Four posts guide the lift of a 20 t AGV drive unit, so that its cylinder carries as little side load as possible. 480 are needed each year. Heights are from the bottom of the post's seat.
- Seat: 70 bore, 18 deep, in a plate. A socket ring of 70 bore carries on to 45 up. An M16 screw comes up from below and enters the post by 23.
- The post slides in a bronze liner, 70 H8 and 80 long. The liner sits from 73 to 153 up with the lift down, and from 183 to 263 with it extended. Wipers and sleeve end at 271.
- Load at the liner: 4.6 kN m and 7.3 kN.
- Stroke 110 mm, in metal dust.

Bending settles the diameter. At 69.92 the section modulus is 33,560 mm³, so 4.6 kN m gives 137 MPa. The surface has to outlast bronze, wipers and metal dust, so the post is cut from hardened shafting, turned at its ends, ground and hard chromed.

There are two diameters. The foot is 69.94 for 45 mm and fits closely in seat and socket. Above it a short taper leads to the running length at 69.92, which the chrome brings up to an f7 fit in the liner.

The length is 285. With the lift extended, the post still stands 14 past the sleeve, so its end never enters the upper wiper.

The foot has an M16 thread 28 deep. The top has a 2 mm chamfer, so that it enters the wipers without cutting them, and an M10 thread.

The model, in CadQuery:

```python
"""Guide post."""

import cadquery as cq

PITCH = {4: 0.7, 5: 0.8, 6: 1, 8: 1.25, 10: 1.5, 12: 1.75, 16: 2}
TAP_DRILL = {4: 3.3, 5: 4.2, 6: 5, 8: 6.8, 10: 8.5, 12: 10.2, 16: 14}
LEAD_IN = 1
SLIP = 0.06
LOBED_Z = 395
LOBED_T = 35
LOBED_TOP = LOBED_Z + LOBED_T
POST_D = 70
POST_TOP = 697
POST_SEAT = 18
POST_PLAY = 0.08  # 70 f7 over the chrome; the liners are sized last, bored to H8 in one set-up after pressing into the guide plate
SOCKET_H = 27


def drill_depth(d, depth):
    return depth + 2 * PITCH[d]


def tapped(body, face, d, depth):
    body = body.faces(face).workplane(origin=(0, 0, 0)).hole(d, depth)
    return body.faces(face).workplane(origin=(0, 0, 0)).hole(TAP_DRILL[d], drill_depth(d, depth))


def half_section(points):
    """The sketch of a turned piece from its (radius, height) corners."""
    return cq.Workplane("XZ").polyline(points).close()


def pressed_end(d, z):
    """Corners of a shaft's lower end with its lead-in."""
    return [(d / 2 - LEAD_IN / 2, z), (d / 2, z + 1.5 * LEAD_IN)]


POST_L = POST_TOP - LOBED_TOP + POST_SEAT
POST_FOOT_D, POST_FOOT_L, POST_RUN_D = POST_D - SLIP, POST_SEAT + SOCKET_H, POST_D - POST_PLAY
POST_SECTION = [*pressed_end(POST_FOOT_D, 0), (POST_FOOT_D / 2, POST_FOOT_L), (POST_RUN_D / 2, POST_FOOT_L + 2), (POST_RUN_D / 2, POST_L - 2), (POST_RUN_D / 2 - 2, POST_L)]

part = half_section([(0, 0), *POST_SECTION, (0, POST_L)]).revolve(360, (0, 0, 0), (0, 1, 0))
part = tapped(part, "<Z", 16, 28)
part = tapped(part, ">Z", 10, 16)

result = part
```
